This is the top half of a quadcopter's front left arm, which swings 109° on an upright 7 mm journal; measure along the arm from that axis and up from the joint with the lower half. The rotor axis is at 62.5 mm, with an upper bush flange of 7.5 mm ending 23.6 mm up, and the 8.5 mm motor stands at 52.1 mm, reaching 21.3 mm up. The drive's carrier has screw holes at 65.8, ±7.9 mm, its top face 1.3 mm up; a light board has 1.6 mm holes at 34.8 and 38.2 mm, its back 0.3 mm below the joint. Screws come from below at 13 and 28 mm and at 70, ±9.6 mm. A sprung nose of 0.7 mm radius meets the root 105° anticlockwise from the arm when folded, 214° when open, under a bearing ring 5.3 mm up. Four wires pass the pivot, two of 1.1 mm and two of 0.6 mm, with one of each side by side on either side of the arm; blades sweep 24.6 mm up, thrust reaches 0.8 N, clip-on guards need seats, and we build 50,000 a year.

The piece ties pivot, motor and rotor together, so I make it one ABS moulding with 1.1 mm walls, open below. Every boss, bore and seat then lies along the pull.

The root is 8.5 mm in radius, with a bore that leaves about 0.2 mm on the journal. It has two notches, 0.9 mm deep, at 105° and 214°, so it clicks only folded and open. A ring inside backs the wall where they cut in. The open notch has the steeper holding flank, 62°.

Thrust bends the arm by only 0.8 × 62.5 = 50 N mm; knocks matter more. Crossed 1.5 mm braces tie the screw bosses to the walls and resist twisting. A hood covers the motor, with ribs 0.15 mm above the can to keep it in its seat and a window over its leads. A 7.7 mm bore in the tower steadies the bush flange. Two 1.6 mm slots grip the wires, and slots and notches beside the rotor take a guard.

CAD program (CadQuery, mm):

```python
"""Arm upper. Origin on the fold axis, x along the arm, z up; the joint with the lower half is at z = 23.4, not 0."""

import math
import cadquery as cq

WALL = 1.0
THICK_WALL = 1.1
DRAFT = 1.0  # degrees
SLOPE = math.tan(math.radians(DRAFT))
SHUT_OFF = 3.0  # degrees, on the edges of steps and notches, where the halves of a mould shut on each other
WALL_FILLET = 0.5
SEAM = 23.4  # where the shells, and the halves of each arm, meet
PLAY = 0.2  # between mouldings that slide
LEAD_IN = 0.4  # chamfer on journals, pegs and bores
SMALL = dict(d=1.4, length=5, pilot=1.0, clear=1.6, well=3.0, boss=3.2)  # thread-forming screw of arms, boards and cartridge
FRONT_PIVOT = (57.5, -58.5)
REAR_PIVOT = (39, 49)
JOURNAL = 7.0
FRONT_FOLDED, FRONT_OPEN, REAR_FOLDED, REAR_OPEN = 88, -21, -90.7, 30.3  # headings of the left arms
FRONT_NOTCH, REAR_NOTCH = 105, -119.5  # the notch that holds each arm folded, from the arm's heading
NOTCH_DEEP, NOTCH_FOOT = 0.9, 25  # cut down past the detent's nose
HOLD_FLANK, EASY_FLANK, BACK_FLANK = 62, 35, 50  # slopes from the rim: an arm is held open by 0.18 N m, and folded by 0.14
RIM_MARK = (100, 1.3, 0.6, 27)  # a nick in the front roots, off the detent's track: angle, radius, depth, foot
NOSE_R = 0.7
ARM, BEAM_HALF, ROOT_R, POD_R, FLARE_X = 62.5, 7.5, 8.5, 12.8, 47
ARM_TOP = 28.6
RIDGE = 30.7
DECK = 29.8
PROW, PROW_TOP, PROW_DIMPLE = 21.7, 23.4, ([(22.2, -4), (23.2, 0), (22.2, 4)], 0.9)
RAMP = [(32.4, 0, 2), (46, 11, 18), (47.5, -13.2, -6), (57.5, -9.2, 1.6), (61.6, -9.6, 1.6)]
RAMP_SIDE, RAMP_TOP, RAMP_BLEND = [(29, 30.5), (38, 35.5), (48, 37.5)], 37.5, 0.5
HOOD_TOP, HOOD_FRONT, TOWER_R, TOWER_TOP = 46.5, (39, 44.6), 5.5, 47
GUARD_SLOT, GUARD_NOTCH, GUARD_WELL = (55.2, 4.2), (65.2, 2.8), (2.8, 0.7)  # seats of the optional propeller guard
ARM_SCREWS = (13, 28)
ARM_SEAT = 20.7
LIGHT_SCREW = 38.2
BRACE, BRACE_LONG, BRACE_ANGLE, BRACE_FOOT = 1.5, 17.7, 50, 22.95
PIVOT_SLEEVE, SLEEVE_FOOT = JOURNAL + 2 * PLAY + 2 * WALL - 0.2, 20.9
FEED_WIRE = 1.1
LOOM_Z, LOOM_R, LANE_Y, GRIP_X, GRIP_GAP = 21.8, 5.5, 3.8, 20.5, 1.6  # the loom is pressed into two slots of the upper half
LOOM_RIBS = (94, 142)
EAR_R, EAR_ANGLE, EAR_D, EAR_TOP = 12.2, 52, 4.9, 20.8
EARS = [(ARM + EAR_R * math.cos(math.radians(EAR_ANGLE)), s * EAR_R * math.sin(math.radians(EAR_ANGLE))) for s in (1, -1)]
CARRIER_SCREWS, CARRIER_Z = [(65.8, 7.9), (65.8, -7.9)], 23.7
LIGHT_Z = 22.3
LIGHT_SIZE = (14, 10, 0.8)
LIGHT_PEG = 34.8
LIGHT_BACK = LIGHT_Z + LIGHT_SIZE[2]
MODULE = 0.3
PINION_TEETH = 9
GEAR_TEETH = 60
MOTOR_X = ARM - MODULE * (PINION_TEETH + GEAR_TEETH) / 2 - 0.05
MOTOR_D = 8.5
MOTOR_LONG = 20
MOTOR_Z = CARRIER_Z + WALL
BUSH_FLANGE = (7.5, 0.75)


def polar(r, angle, about=(0, 0)):
    return about[0] + r * math.cos(math.radians(angle)), about[1] + r * math.sin(math.radians(angle))


def about_x(corners):
    """A whole outline from its -y half."""
    return [*corners, *((c[0], -c[1], *c[2:]) for c in reversed(corners) if c[1])]


def oblong(x, y, wide, long):
    return [(x + i * wide / 2, y + j * long / 2) for i, j in ((-1, -1), (1, -1), (1, 1), (-1, 1))]


def tangent_heading(a, b):
    """Where the tangent from one circle (x, y, r) to the next faces."""
    return math.degrees(math.atan2(b[1] - a[1], b[0] - a[0]) - math.acos((a[2] - b[2]) / math.dist(a[:2], b[:2])))


def outline(corners, inset=0, z=0):
    """A wire inside anticlockwise corners: sharp ones (x, y), or circles (x, y, r) joined by tangents, r < 0 for a hollow."""
    count = len(corners)
    if len(corners[0]) == 2:
        points = [cq.Vector(*c, z) for c in corners]
        ways = [(points[(k + 1) % count] - points[k]).normalized() for k in range(count)]
        normals = [cq.Vector(-w.y, w.x, 0) for w in ways]
        return cq.Wire.makePolygon(
            [p + (normals[k - 1] + normals[k]) * (inset / (1 + normals[k - 1].dot(normals[k]))) for k, p in enumerate(points)],
            close=True,
        )
    circles = [(x, y, r - inset) for x, y, r in corners]
    pairs = list(zip(circles, circles[1:] + circles[:1]))
    normals = [tangent_heading(a, b) for a, b in pairs]
    edges = []
    for k, (a, b) in enumerate(pairs):
        turn = (normals[k] - normals[k - 1]) % 360 - (360 if a[2] < 0 else 0)
        arc = [cq.Vector(*polar(a[2], normals[k - 1] + turn * t, a), z) for t in (0, 0.5, 1)]
        edges.append(cq.Edge.makeThreePointArc(*arc))
        edges.append(cq.Edge.makeLine(cq.Vector(*polar(a[2], normals[k], a), z), cq.Vector(*polar(b[2], normals[k], b), z)))
    return cq.Wire.assembleEdges(edges)


def layers(corners, *levels):
    """A solid through the outline at each (height, inset)."""
    return cq.Workplane(obj=cq.Solid.makeLoft([outline(corners, inset, z) for z, inset in levels], True))


def drafted(corners, root, tip, inset=0, draft=DRAFT):
    """A wall, rib or pocket that narrows from its root to its tip."""
    return layers(corners, (root, inset), (tip, inset + abs(tip - root) * math.tan(math.radians(draft))))


def turned(points, spots=((0, 0),)):
    """A profile of (radius, height), revolved about upright axes."""
    body = cq.Workplane("XZ").polyline(points).close().revolve(360, (0, 0, 0), (0, 1, 0)).val()
    return cq.Workplane("XY").pushPoints(list(spots)).eachpoint(lambda at: body.moved(at))


def posts(spots, d, root, tip, draft=DRAFT):
    """Round posts, d across at their tips."""
    wide = d / 2 + abs(tip - root) * math.tan(math.radians(draft))
    (low, low_r), (high, high_r) = sorted([(root, wide), (tip, d / 2)])
    return turned([(0, low), (low_r, low), (high_r, high), (0, high)], spots)


def holes(spots, d, mouth, end, draft=0):
    """Cored holes, d across at their ends."""
    return posts(spots, d, mouth, end, draft)


def countersinks(spots, d, mouth, way, lead=LEAD_IN):
    """Lead-ins of holes that run up (way 1) or down (-1) from their mouths."""
    return holes(spots, d - 0.2, mouth, mouth + way * (lead + 0.1), 45)


def pilots(spots, screw, mouth, end):
    return holes(spots, screw["pilot"], mouth, end, 0.7)


def creases(part, low, high=None, where=lambda at: True, way=1):
    """The edges at one height, or between two, whose faces meet at 60 degrees or more: inside corners (way 1) or outside ones (-1)."""
    solid = part.val()

    def is_crease(edge):
        if not all(low - 0.01 < edge.positionAt(t).z < (high or low) + 0.01 for t in (0, 0.5, 1)):
            return False
        middle = edge.positionAt(0.5)
        faces = edge.ancestors(solid, "Face").Faces()
        if len(faces) != 2 or not where(middle):
            return False
        a, b = (face.normalAt(middle).normalized() for face in faces)
        # beside an inside corner there is material, beside an outside one there is none
        return a.dot(b) < 0.5 and solid.isInside(middle + (a - b) * 0.01) == (way > 0)

    return part.edges().filter(is_crease)


def near(spots, reach):
    """A filter for what lies within reach of some places in plan."""
    return lambda at: any(math.dist((at.x, at.y), spot) < reach for spot in spots)


def across(points, half=20):
    """A side profile, taken right across the piece."""
    return cq.Workplane("XZ").polyline(points).close().extrude(half, both=True)


def below(line, drop=0):
    """The side profile under a line."""
    return [(line[0][0], -20), (line[-1][0], -20), *((u, z - drop) for u, z in reversed(line))]


def above(line, lift=0):
    return [*((u, z + lift) for u, z in line), (line[-1][0], 80), (line[0][0], 80)]


def under_arc(arc, ends, drop=0):
    """The side profile under a three-point arc that runs on level to both ends."""
    a, b, c = [(u, z - drop) for u, z in arc]
    return (
        cq.Workplane("XZ")
        .moveTo(*a)
        .threePointArc(b, c)
        .lineTo(ends[1], c[1])
        .lineTo(ends[1], 0)
        .lineTo(ends[0], 0)
        .lineTo(ends[0], a[1])
        .close()
    )


ARMS = [(f"{end} {side}", s, (s * pivot[0], pivot[1]), 90 + s * (folded - 90), 90 + s * (opened - 90), s * notch, "A" if (end == "front") == (s > 0) else "B")
        for end, pivot, folded, opened, notch in (("front", FRONT_PIVOT, FRONT_FOLDED, FRONT_OPEN, FRONT_NOTCH), ("rear", REAR_PIVOT, REAR_FOLDED, REAR_OPEN, REAR_NOTCH))
        for side, s in (("left", 1), ("right", -1))]
NOSE_SEAT = ROOT_R - NOTCH_DEEP + NOSE_R  # centre of the detent's nose in a notch


def lean(z, inset, way=1):
    """A level of a wall that has its draft from the seam: way 1 above it, -1 below."""
    return z, inset + way * (z - SEAM) * SLOPE


ARM_PLAN = about_x([(0, 0, ROOT_R), (5.3, -BEAM_HALF - 3, -3), (FLARE_X - 2, -BEAM_HALF - 12, -12), (ARM, 0, POD_R)])
HOOD_PLAN = about_x([(42.4, 0, 3), (MOTOR_X, -0.05, 5.7), (60, 0, 4.6)])


def arm_form(inset):
    """Outside of the arm's upper half; with an inset, the room inside it."""
    foot, drop = SEAM - inset, 1.04 * inset

    def gable(x, half, z):
        return outline(about_x([(x + inset, -half), (53, -half)]), z=z - drop)

    top = across(below([(-20, ARM_TOP), (50, ARM_TOP), (52, DECK + 1), (90, DECK + 1)], inset)).union(
        cq.Workplane(obj=cq.Solid.makeLoft([gable(PROW, 8.6, ARM_TOP - 0.4), gable(PROW_TOP, 0.6, RIDGE)], True))
    )

    ramp = layers(about_x(RAMP), lean(26, inset), lean(39, inset)).intersect(
        under_arc(RAMP_SIDE, (20, 70), 1.08 * inset).extrude(20, both=True)
    )
    if not inset:
        sides = ramp.faces().filter(lambda face: abs(face.normalAt().normalized().z) < 0.1).vals()
        rims = [max(face.Edges(), key=lambda edge: edge.positionAt(0.5).z) for face in sides]
        ramp = ramp.newObject(rims).fillet(RAMP_BLEND)

    hood = layers(
        HOOD_PLAN, (30, inset), (HOOD_TOP - 0.6 - 0.4 * inset, inset + 0.28), (HOOD_TOP - inset, 0.9 + 0.5 * inset)
    ).cut(across(above([HOOD_FRONT, (49, HOOD_TOP + 0.2)], -drop)))

    tower = turned(
        [(0, 27), (TOWER_R + 0.2 - inset, 27), (TOWER_R - 0.15 - inset, TOWER_TOP - 0.6 - 0.6 * inset), (TOWER_R - 0.75 - 0.6 * inset, TOWER_TOP - inset), (0, TOWER_TOP - inset)],
        [(ARM, 0)],
    )
    return (
        layers(ARM_PLAN, lean(foot, inset), lean(DECK - 0.8 - 0.4 * inset, inset), (DECK - inset, 0.9 + 0.4 * inset))
        .intersect(top)
        .union(ramp)
        .union(hood)
        .union(tower)
    )


def notch_outline(angle, flanks):
    """A seat for the detent's nose; flanks: the slopes of its clockwise and its anticlockwise side."""
    seat = polar(NOSE_SEAT, angle)
    return [(*spot, NOSE_R) for spot in (seat, *(polar(2.5, angle + s * (90 - flank), seat) for s, flank in zip((-1, 1), flanks)))]


def root_notches(part, k):
    """Each corner's arm has its own two notches, so that it clicks only folded and open."""
    name, _, _, folded, opened, notch, _ = ARMS[k]
    way = 1 if notch > 0 else -1  # the way the nose travels round the root as the arm opens
    shut, wide = notch_outline(notch, (BACK_FLANK, EASY_FLANK)[::way]), notch_outline(notch + folded - opened, (HOLD_FLANK, BACK_FLANK)[::way])
    for corners in (shut, wide):
        part = part.cut(drafted(corners, ARM_TOP + 1, NOTCH_FOOT, -0.04, 0.6))
    part = part.cut(layers(shut, (ARM_TOP - 0.5, 0.05), (ARM_TOP + 0.1, -LEAD_IN)))
    if name.startswith("front"):
        angle, r, deep, foot = RIM_MARK
        part = part.cut(holes([polar(ROOT_R - deep + r, -way * angle)], 2 * r, ARM_TOP + 1, foot))
    return part


def guard_seats(part):
    """The slots, notches and wells that take a propeller guard."""
    for s in (1, -1):
        part = part.cut(drafted(oblong(GUARD_SLOT[0], s * 9.9, GUARD_SLOT[1], 6), RAMP_TOP + 2, DECK + 0.1, -PLAY, SHUT_OFF))
        part = part.cut(drafted(oblong(GUARD_NOTCH[0], s * 12.6, GUARD_NOTCH[1], 4), DECK + 2, DECK - 2.2, draft=0))
    return part.cut(holes(CARRIER_SCREWS, GUARD_WELL[0], DECK + 0.5, DECK - GUARD_WELL[1]))


def prow_dimple():
    corners, deep = PROW_DIMPLE
    return drafted(corners, ARM_TOP + 0.1, RIDGE + 1, draft=0).cut(
        across(below([(PROW, ARM_TOP - 0.4), (PROW_TOP, RIDGE)], deep))
    )


def arm_upper_body():
    """What the four upper halves have in common."""
    screws, ring, ceiling = [(x, 0) for x in ARM_SCREWS], ROOT_R - NOTCH_DEEP - WALL, ARM_TOP - THICK_WALL

    inner = cq.Workplane("XY")
    for spot in screws:  # cross braces tie each boss to the walls and take the twist
        for angle in (BRACE_ANGLE, -BRACE_ANGLE):
            brace = [(*polar(r, angle, spot), BRACE / 2) for r in (-BRACE_LONG / 2, BRACE_LONG / 2)]
            inner = inner.union(drafted(brace, BRACE_FOOT, RIDGE + 2, draft=-0.6))
    inner = inner.cut(drafted(oblong(ARM_SCREWS[1] + 5.4, 0, 8, 20), BRACE_FOOT - 1, LOOM_Z + 3.4, draft=0))  # the loom climbs here
    for s in (1, -1):  # they clear the lower half's walls
        inner = inner.cut(drafted(oblong(GRIP_X, s * (BEAM_HALF - THICK_WALL - PLAY + 2), 40, 4), BRACE_FOOT - 1, SEAM + PLAY, draft=0))
    inner = (
        inner.union(posts([(0, 0)], PIVOT_SLEEVE, 30, SLEEVE_FOOT, 0.6))
        .union(posts(CARRIER_SCREWS, SMALL["boss"], 31, MOTOR_Z))
        .union(posts([(LIGHT_SCREW, 0)], SMALL["boss"], 36, LIGHT_BACK))
        .union(drafted([(x, 0, 0.8) for x in (LIGHT_PEG, LIGHT_SCREW)], LIGHT_BACK, 36, draft=-0.6))
        # locates the light board
        .union(posts([(LIGHT_PEG, 0)], SMALL["clear"] - 0.1, LIGHT_BACK, LIGHT_Z - 0.5, 0).faces("<Z").chamfer(0.3))
        .union(posts(screws, SMALL["boss"], 31, ARM_SEAT + WALL))
        .union(posts(EARS, EAR_D - 2 * PLAY - 0.2, 31, SEAM))
        # backs the notches
        .union(turned([(ring, SEAM), (ROOT_R - 0.75, SEAM), (ROOT_R - 0.65, ARM_TOP), (ring - 0.08, ARM_TOP)]))
        .union(drafted(oblong(GRIP_X, 0, 1.05, 2 * LANE_Y + GRIP_GAP + 2.4), SLEEVE_FOOT, RIDGE + 2, draft=-0.6))
    )
    for s in (1, -1):
        inner = inner.cut(drafted(oblong(GRIP_X, s * LANE_Y, 3, GRIP_GAP), SLEEVE_FOOT - 1, LOOM_Z + FEED_WIRE / 2 + 0.05, draft=0))
        inner = inner.union(drafted(oblong(MOTOR_X, s * MOTOR_D / 2, 1.2, 1.8), MOTOR_Z + MOTOR_LONG + 0.15, HOOD_TOP, draft=0))  # keep the motor down in its seat

    room = arm_form(THICK_WALL)
    room = creases(room, ceiling, where=lambda at: at.x < PROW, way=-1).fillet(WALL_FILLET)
    room = creases(room, DECK, RAMP_TOP, way=-1).fillet(WALL_FILLET)
    room = creases(room, RAMP_TOP, HOOD_TOP, lambda at: at.x < FLARE_X, -1).fillet(WALL_FILLET)

    limits = arm_form(WALL / 2).union(cq.Workplane("XY", origin=(-8, -6, SLEEVE_FOOT - 1)).box(60, 12, 4, centered=False))
    part = arm_form(0).cut(room).union(inner.intersect(limits))
    part = creases(part, ceiling, where=near([(0, 0)], ROOT_R - WALL)).fillet(WALL_FILLET)
    part = creases(part, DECK - THICK_WALL, where=near(CARRIER_SCREWS, SMALL["boss"] / 2 + PLAY)).fillet(WALL_FILLET)
    part = part.union(
        turned([(0, EAR_TOP), (EAR_D / 2 - PLAY, EAR_TOP), (EAR_D / 2 - PLAY, SEAM), (0.6, SEAM + 2.2), (0, SEAM + 2.2)], EARS)
    )
    return (
        guard_seats(part)
        .cut(prow_dimple())
        .cut(holes([(0, 0)], JOURNAL + PLAY - 0.1, SLEEVE_FOOT - 1, ARM_TOP + 1, 0.6))
        .cut(countersinks([(0, 0)], JOURNAL + PLAY - 0.1, ARM_TOP, -1))
        .cut(holes([(ARM, 0)], BUSH_FLANGE[0] + PLAY, TOWER_TOP + 1, TOWER_TOP - 2))  # steadies the upper bush
        .cut(drafted([(48, 0, 2), (MOTOR_X, 0, 3)], HOOD_TOP + 1, HOOD_TOP - 2.6, draft=0))  # window over the motor's leads
        .cut(pilots(CARRIER_SCREWS, SMALL, MOTOR_Z - 1, DECK + 1))
        .cut(pilots(screws, SMALL, ARM_SEAT, ARM_TOP - 1.2))
        .cut(pilots([(LIGHT_SCREW, 0)], SMALL, LIGHT_Z, LIGHT_Z + 7))
        .cut(pilots(EARS, SMALL, EAR_TOP - 1, EAR_TOP + 4.2))
    )


def winding(k):
    """The loom passes round the pivot the way its arm opens: 1 is anticlockwise."""
    return 1 if ARMS[k][4] > ARMS[k][3] else -1


def arm_upper(k):
    part = arm_upper_body()
    for angle in LOOM_RIBS:
        rib = [(*polar(LOOM_R + 1.25, winding(k) * angle + turn), 0.52) for turn in (-6, 6)]
        part = part.union(drafted(rib, SLEEVE_FOOT, ARM_TOP - WALL, draft=-0.7))
    return root_notches(part, k)


result = arm_upper(0)
```
